A small gearmotor closes a robot finger through this screw. Datum: the motor's mounting face, z forward along the shaft.

- Motor shaft: 3 mm, with flats 2 mm across from z 1.8 to its tip at 5.5. The gearhead must not feel any thrust.
- Thrust ball bearing 5 × 10 × 4, its rear at z 2.6; it takes the grip.
- A polymer washer, 7.1 × 9.9 × 0.5, lies against the housing's shoulder at z 8.35 and takes the light return force.
- The nut is a bronze rod tapped 6-32 UNC. Its rear end stands at z 8.1 and travels 10 mm forward. A link's eye inside it begins at z 23.5 when the rod is home.

Peak load is 285 N toward the motor at 114 N mm. The grip must hold with the motor off. Greased, indoors; 1,600 a year.

All features lie on one axis, so the screw is turned and threaded from bar, in 303 for clean cutting and no rust. At a lead angle of 4.8° the thread locks itself.

A collar, 9.6 mm across and 1.2 thick, sits between bearing and washer with 0.05 mm of end play. Behind it a 4.98 mm land centres the bearing.

The land ends in a slot 2.05 mm wide and 3.7 deep, which takes the shaft's flats. The screw's end and the slot's floor both stay 0.5 mm clear of the shaft, so it passes torque and no thrust.

The thread runs out in a relief 2.5 mm across: 285 N / 4.9 mm² = 58 MPa, with about 37 MPa of torsion. The slot's two prongs are the weakest section. The edges of the shaft's flats, 2.2 mm apart, press each prong outward with 114 / 2.2 = 52 N, about 2.1 mm from the slot's floor. On a section modulus of 0.84 mm³ that is about 130 MPa of bending, with about 40 MPa of torsion; 303 yields at about 240 MPa. The tip ends at z 22.5, 1 mm short of the link, and 4.4 mm stays in the nut at full travel.

The part in CadQuery (millimetres):

```python
"""Lead screw. The motor's mounting face lies at z = -25.8 here; z runs forward."""

import cadquery as cq

SCREW_D = 3.5
SCREW_TIP_Z, SCREW_ROOT_Z, SCREW_RELIEF, SCREW_COLLAR, SCREW_PLAY = -3.3, -18, (2.5, 1.3), (9.6, 1.2), 0.02
THRUST_BEARING = (5, 10, 4)
SPIGOT_H = 0.6
FINGER_SEAT_Z = SCREW_ROOT_Z - SCREW_COLLAR[1] - THRUST_BEARING[2]
MOTOR_PLATE_T = 2
FINGER_MOTOR_Z = FINGER_SEAT_Z - SPIGOT_H - MOTOR_PLATE_T
SHAFT_Z = (1.8, 5.5)
TANG_SLOT = (2.05, 3.7)
TANG_GAP = 0.5  # a finger's screw stands clear of the shaft's shoulder and tip, so that no thrust reaches the gearhead
LEAD_IN = 0.3


def screw_profile(collar_z):
    """(radius, z) from the thread's tip over its relief to the land behind the collar."""
    r, land, (relief_d, relief_w), (collar_d, collar_t) = SCREW_D / 2, (THRUST_BEARING[0] - SCREW_PLAY) / 2, SCREW_RELIEF, SCREW_COLLAR
    return [(0, SCREW_TIP_Z), (r - 0.5, SCREW_TIP_Z), (r, SCREW_TIP_Z - 0.5), (r, SCREW_ROOT_Z + relief_w), (relief_d / 2, SCREW_ROOT_Z + relief_w),
            (relief_d / 2, SCREW_ROOT_Z), (collar_d / 2, collar_z), (collar_d / 2, collar_z - collar_t), (land, collar_z - collar_t)]


def land_end(z):
    land = (THRUST_BEARING[0] - SCREW_PLAY) / 2
    return [(land, z + LEAD_IN), (land - LEAD_IN, z)]


LEAD_SCREW_END = FINGER_MOTOR_Z + SHAFT_Z[0] + TANG_GAP
LEAD_SCREW_PROFILE = [*screw_profile(SCREW_ROOT_Z), *land_end(LEAD_SCREW_END), (0, LEAD_SCREW_END)]

tang_slot = (
    cq.Workplane("XY", origin=(0, 0, LEAD_SCREW_END))
    .box(TANG_SLOT[0], 8, TANG_SLOT[1], centered=(True, True, False))
)

screw = (
    cq.Workplane("XZ")
    .polyline(LEAD_SCREW_PROFILE)
    .close()
    .revolve(360, (0, 0, 0), (0, 1, 0))
    .cut(tang_slot)
)

result = screw
```
